Upper-arm beam of a ceiling-hung robot, hollow for cables and the elbow's belt drive. Indoors; 150 a year. Datum: shoulder axis x = 0, underside z = 0; elbow axis x = −315.

- Neck on top, z = 80: spigot 60 × 4, eight M6 on 76 from 22.5°, dowel 5 at (38, 0); screwed from inside.
- Lid below it: 108 × 3, flush, four M3 on 98 from 45°.
- Elbow gear below: boss 56, twelve M4 on 102 from 0°, driven from above.
- Motor mount, 70 × 88, seat z = 10: M5 at (−200 ± 22, ±38). Motor rises through the top; hood M3 at (−244.5 ± 103, ±51).
- Plug panel for the forearm's lines, 51 × 91, under the hood: centred at x = −268.5, on posts at (−288, ±31).
- Floor M4: (−288, ±31), (−246, −31), (−246, −45), (−158, −28), (−329, 35). Countersunk M3: (−91, ±6).
- Stop-block M8: (−235 ± 12, ±14).
- Setting pins 8: (56, 54) right through; (−274, 47) floor only.
- Both ends capped: caps 3 thick, four M3 each at y = ±64, z = 4 and 76.
- Elbow load: 300 N down, 258 N m tilt.

A long box with one constant section suits an extrusion in 6063-T6. It comes 0.5 mm oversize above and below, and milling makes the two joint seats flat and parallel.

The section is 144 × 80 mm with a room 126 × 60 mm inside, which takes the 88 mm mount with cables on both sides. Floor and roof are 10 mm, enough for through threads.

The motor and the plug panel rise through a window 193 × 98 mm in the roof, and this is the weak place. At its shoulder end the moment is 258 + 300 × 0.163 = 307 N m. The remaining U-section, about 2.06 million mm⁴, sees some 8 MPa with the arm straight. With the elbow at 90° the 258 N m twists the beam instead. The open U, with a torsion constant of about 80,000 mm⁴, then sees some 258,000 × 10 / 80,000 = 32 MPa in shear, where 6063-T6 yields at about 98 MPa. Stiffness therefore governs, not strength.

The window also lets the driver reach most of the elbow's screws. A cross slot frees the two at the sides, and three 8 mm holes reach those beyond its front edge. An 88 mm opening under the shoulder gives access to the neck's screws.

The part in CadQuery (millimetres):

```python
"""Link 1."""

import math
import cadquery as cq

PRESS = 0.02  # the dowel is pressed into the neck; its hole in this part is this much over it
LEAD = 0.5  # lead-in chamfer
EDGE_BREAK = 0.4  # chamfer of milled edges that a hand meets
PITCH = {3: 0.5}
CLEAR = {3: 3.4, 4: 4.5, 6: 6.6}
SINK = 2.24  # ISO 10642: head over thread


def ring(d, n, start=0, x=0):
    """n places on a circle of diameter d round (x, 0)."""
    turns = [math.radians(start + 360 * k / n) for k in range(n)]
    return [(x + d / 2 * math.cos(t), d / 2 * math.sin(t)) for t in turns]


def four(dx, dy, x=0, y=0):
    return [(x + i * dx, y + j * dy) for i, j in ((1, 1), (-1, 1), (-1, -1), (1, -1))]


def pair(x, y):
    return [(x, y), (x, -y)]


def shifted(spots, x, y=0):
    return [(u + x, v + y) for u, v in spots]


def toothed(pitch, teeth, n1, n2):
    """The distance of the axes of two pulleys with an HTD belt round them."""
    r1, r2, c = n1 * pitch / math.tau, n2 * pitch / math.tau, teeth * pitch / 3
    for _ in range(20):
        lean = math.asin((r1 - r2) / c)
        c = (teeth * pitch - r1 * (math.pi + 2 * lean) - r2 * (math.pi - 2 * lean)) / (2 * math.cos(lean))
    return c


ARM_1 = 315
ZERO_D = 8
ZERO_J1 = (56, 54)
ZERO_J2 = (41, 47)
STOP_M = 8
STOP_J2 = four(12, 14, 80)
BELT_J2 = toothed(5, 75, 30, 28)
J2_CIRCLE = 102
GEAR_SCREWS = 12
EARTH_LINK_1 = (-158, -28)
EARTH_ELBOW = (-14 - ARM_1, 35)  # on link 1's floor, where link 2's earth wire begins
MOUNT_LONG = 70
MOUNT_SCREWS = four(22, 38)
BLOCK_L = 10
BLOCK_GAP = 6
BLOCK_SCREWS = pair(0, 7)
LINK_PILOT = 60
LINK_CIRCLE = 76
NECK_SCREWS = 8
DOWEL = 5
NECK_DOWEL = ring(LINK_CIRCLE, 1)
NECK_BOLTS = ring(LINK_CIRCLE, NECK_SCREWS, 22.5)
WIDE, FLAT, TOP = 144, 136, 80
FRONT, REAR = -379, 82  # x from the shoulder
ROOM, FLOOR, ROOF = 126, 10, 10
CAP_SCREWS = four(64, 36)
CAP_THREAD = 8
LINK_EDGE = 1.5
LINK_ROOM_R = 4
OPENING_D, LID_D, LID_T, LID_PLAY = 88, 108, 3, 0.6
LID_SCREWS = ring(98, 4, 45)
WINDOW_FRONT, WINDOW_REAR, WINDOW_W, WINDOW_R = -345, -152, 98, 6
ACCESS_D, ACCESS_NOTCH = 8, 12
ACCESS_HOLES = ring(J2_CIRCLE, GEAR_SCREWS, x=-ARM_1)[5:8]
HOOD_X = -244.5
HOOD_SCREWS = four(103, 51)
PARTITION_POSTS = pair(27, 31)
TIE_SCREWS = pair(-19, 6)
TIE_J1_X = -72  # riser of the tie bracket from the axis
RING_BOSS = 56

# The tension block in front of the motor mount's foot
BLOCK_J2 = (BELT_J2 - ARM_1 - MOUNT_LONG / 2 - BLOCK_GAP - BLOCK_L / 2, MOUNT_SCREWS[-1][1])

LINK_1_TAPPED = {
    STOP_M: shifted(STOP_J2, -ARM_1),
    5: shifted(MOUNT_SCREWS, BELT_J2 - ARM_1),
    4: shifted(PARTITION_POSTS, -ARM_1) + shifted(BLOCK_SCREWS, *BLOCK_J2) + [EARTH_LINK_1, EARTH_ELBOW],
}


def from_below(spots, d, depth=FLOOR):
    return cq.Workplane("XY").pushPoints(spots).circle(d / 2).extrude(depth)


def from_above(spots, d):
    return cq.Workplane("XY", origin=(0, 0, TOP)).pushPoints(spots).circle(d / 2).extrude(-ROOF)


def link_tube():
    """A length of extrusion, faced above and below, with its cap threads and, round the axis at x = 0, its pilot bore and service opening."""
    y, z = FLAT / 2, TOP / 2
    # flat above and below, bowed at the sides
    tube = (
        cq.Workplane("YZ", origin=(FRONT, 0, z))
        .moveTo(-y, -z)
        .lineTo(y, -z)
        .threePointArc((WIDE / 2, 0), (y, z))
        .lineTo(-y, z)
        .threePointArc((-WIDE / 2, 0), (-y, -z))
        .close()
        .extrude(REAR - FRONT)
        .edges("|X")
        .fillet(LINK_EDGE)
    )
    room = (
        cq.Workplane("YZ", origin=(FRONT, 0, (TOP + FLOOR - ROOF) / 2))
        .rect(ROOM, TOP - FLOOR - ROOF)
        .extrude(REAR - FRONT)
        .edges("|X")
        .fillet(LINK_ROOM_R)
    )
    tube = tube.cut(room)

    # Blind threads, drilled three pitches deeper
    for x, way in ((FRONT, 1), (REAR, -1)):
        end = cq.Workplane("YZ", origin=(x, 0, z))
        for d, depth in ((3, CAP_THREAD), (3 - PITCH[3], CAP_THREAD + 3 * PITCH[3])):
            tube = tube.cut(end.pushPoints(CAP_SCREWS).circle(d / 2).extrude(way * depth))

    tube = tube.cut(from_above([(0, 0)], LINK_PILOT))
    tube = tube.faces(">Z").edges("%CIRCLE").chamfer(LEAD)
    tube = tube.cut(from_below([(0, 0)], LID_D + LID_PLAY, LID_T))
    tube = tube.faces("<Z").edges("%CIRCLE").chamfer(EDGE_BREAK)
    tube = tube.cut(from_below([(0, 0)], OPENING_D))
    return tube.cut(from_below(LID_SCREWS, 3))


def link_1_window():
    notch = (
        cq.Workplane("XY", origin=(-ARM_1, 0, TOP))
        .slot2D(J2_CIRCLE + ACCESS_D, ACCESS_NOTCH, 90)
        .extrude(-ROOF)
    )
    return (
        cq.Workplane("XY", origin=((WINDOW_FRONT + WINDOW_REAR) / 2, 0, TOP))
        .rect(WINDOW_REAR - WINDOW_FRONT, WINDOW_W)
        .extrude(-ROOF)
        .edges("|Z")
        .fillet(WINDOW_R)
        .union(notch)
    )


link = (
    link_tube()
    .cut(from_above(NECK_BOLTS, CLEAR[6]))
    .cut(from_above(NECK_DOWEL, DOWEL + PRESS))
    .cut(link_1_window())
    .cut(from_above(ACCESS_HOLES, ACCESS_D))
    .cut(from_above(shifted(HOOD_SCREWS, HOOD_X), 3))
)

link = link.cut(from_below([(-ARM_1, 0)], RING_BOSS))
link = link.faces("<Z").edges("%CIRCLE").edges("<X").chamfer(LEAD)
link = link.cut(from_below(ring(J2_CIRCLE, GEAR_SCREWS, x=-ARM_1), CLEAR[4]))
for m, spots in LINK_1_TAPPED.items():
    link = link.cut(from_below(spots, m))

underside = cq.Workplane(cq.Plane(origin=(0, 0, 0), xDir=(1, 0, 0), normal=(0, 0, -1)))
link = (
    link.copyWorkplane(underside)
    .pushPoints(shifted(TIE_SCREWS, TIE_J1_X))
    .cskHole(CLEAR[3], SINK * 3, 90, depth=FLOOR)
)
link = link.cut(from_below([ZERO_J1], ZERO_D, TOP))
link = link.cut(from_below(shifted([ZERO_J2], -ARM_1), ZERO_D))

result = link
```
